Design a pin that links two toy systems: a snap socket at one end and a common brick's side hole at the other.

Datum is the socket's floor, with distances along the pin. The socket grips a 6 mm round. Its locking ribs, with 45° flanks, stand at 3.3 mm and its jaws end at 8.3. The brick's face lies at 15.3 mm; its hole is 4.8 across and runs 7.8 mm through to the far face, where nothing may stick out.

Two of these pins hold the front of a light deck, about 0.1 N each. A child pushes them into the bricks by hand and must be able to pull them out again. They must seat at the right depth without measuring. Needed: 100,000 a year.

A collar, 6.6 mm across and 2.4 thick, stops the pin against the brick at 15.3 mm, so depth takes care of itself. The plug behind it is 7.4 mm long and ends inside the 7.8 mm hole.

A solid plug would be either loose or too tight to push by hand. This one is 4.74 mm over most of its length and slides in; only a 2 mm land near the end is 4.86, so 0.06 tight. A slit 1 mm wide and 4.5 deep lets that end close as it enters.

The socket end is a plain 6 mm round with a 3.7 mm neck for the locking ribs. Acetal gives the slit end its spring. The pin is injection moulded, parted along its axis; a side pull forms a core hole 2.8 mm across in the plug end, which leaves a wall of about 1 mm round the plug.

The model, in OpenSCAD:

```openscad
// Deck pin.

$fn = 96;
eps = 0.01;

RIB_DRAFT = 0.6;  // ribs, bores and bricks
SLIT_GRIP = 0.06;  // slit tubes

LARGE_ROD = 6;  // rod diameter
LARGE_RIB = 2.1;  // thickness of the rod's four ribs
LARGE_END = 6;  // round length at each end of a rod
LARGE_NECK = 3.7;  // neck diameter
LARGE_FLOOR = 10.1;  // socket floor, on which a rod's end bears
LARGE_ROOT = 0.6;  // radius at the jaws' roots
LARGE_LOCK = 13.4;  // locking ribs, whose flanks wedge in the neck or the grooves
LARGE_BITE = 0.06;  // how far each jaw stays sprung on a rod that lies crosswise

NECK_NIP = 0.02;  // of the locking ribs in a rod's neck
STUD_D = 4.8;
BRICK_GAP = 0.1;
DECK_Y = 25.3;
DECK_PIN_COLLAR_D = 6.6;
DECK_PIN_COLLAR = 2.4;
DECK_PIN_PLUG = 7.4;
DECK_PIN_CORE = 2.8;
DECK_PIN_LAND = 2;
DECK_PIN_SLIT = [4.5, 1];  // the plug grips at its slit end

// Where the two 45 degree flanks of a locking rib would meet, from the socket's middle.
flank_foot = LARGE_RIB / sqrt(2) - LARGE_BITE;

face = DECK_Y + BRICK_GAP - LARGE_FLOOR;
slip_r = (STUD_D - SLIT_GRIP) / 2;
land_r = (STUD_D + SLIT_GRIP) / 2;
end = face + DECK_PIN_PLUG;
land = end - 0.6 - DECK_PIN_LAND;

// Half section of one end of a rod, along x from 0: flange, neck and shank.
module rod_half(plain) {
    middle = LARGE_LOCK - LARGE_FLOOR;
    foot = flank_foot + NECK_NIP;
    r = LARGE_ROD / 2;
    edge = 0.65 * LARGE_ROOT;
    neck_r = (LARGE_NECK / 2 - foot) / (sqrt(2) - 1);
    polygon(concat(
        [[0, 0], [plain, 0], [plain, r], [middle + r - foot, r]],
        [for (a = [315:-3.75:225])
            [middle + neck_r * cos(a), foot + neck_r * (sqrt(2) + sin(a))]],
        [[middle - r + foot, r], [edge, r], [0, r - edge]]
    ));
}

// Half section of the collar, its rim rounded.
module collar_half(rim = 0.25) {
    translate([face - DECK_PIN_COLLAR, 0])
        hull() {
            square([DECK_PIN_COLLAR, DECK_PIN_COLLAR_D / 2 - rim]);
            for (x = [rim, DECK_PIN_COLLAR - rim])
                translate([x, DECK_PIN_COLLAR_D / 2 - rim])
                    circle(rim);
        }
}

module plug_half() {
    polygon([
        [face - eps, 0], [end, 0], [end, land_r - 0.3], [end - 0.6, land_r],
        [land, land_r], [land - 0.3, slip_r], [face - eps, slip_r]
    ]);
}

module core_half() {
    polygon([
        [LARGE_END, -eps], [end + eps, -eps],
        [end + eps, DECK_PIN_CORE / 2], [end, DECK_PIN_CORE / 2],
        [LARGE_END, DECK_PIN_CORE / 2 - (end - LARGE_END) * tan(RIB_DRAFT)]
    ]);
}

module pin_half() {
    difference() {
        union() {
            rod_half(face - DECK_PIN_COLLAR + eps);
            collar_half();
            plug_half();
        }
        core_half();  // cored
    }
}

// Turns a half section about the x axis.
module revolve_x() {
    rotate([0, 90, 0])
        rotate_extrude()
            rotate(90)
                mirror([0, 1, 0])
                    children();
}

module slit() {
    translate([end, 0, 0])
        linear_extrude(2 * STUD_D, center = true)
            hull()
                for (side = [-1, 1])
                    translate([side * (DECK_PIN_SLIT[0] - DECK_PIN_SLIT[1] / 2), 0])
                        circle(d = DECK_PIN_SLIT[1]);
}

difference() {
    revolve_x() pin_half();
    slit();
}
```
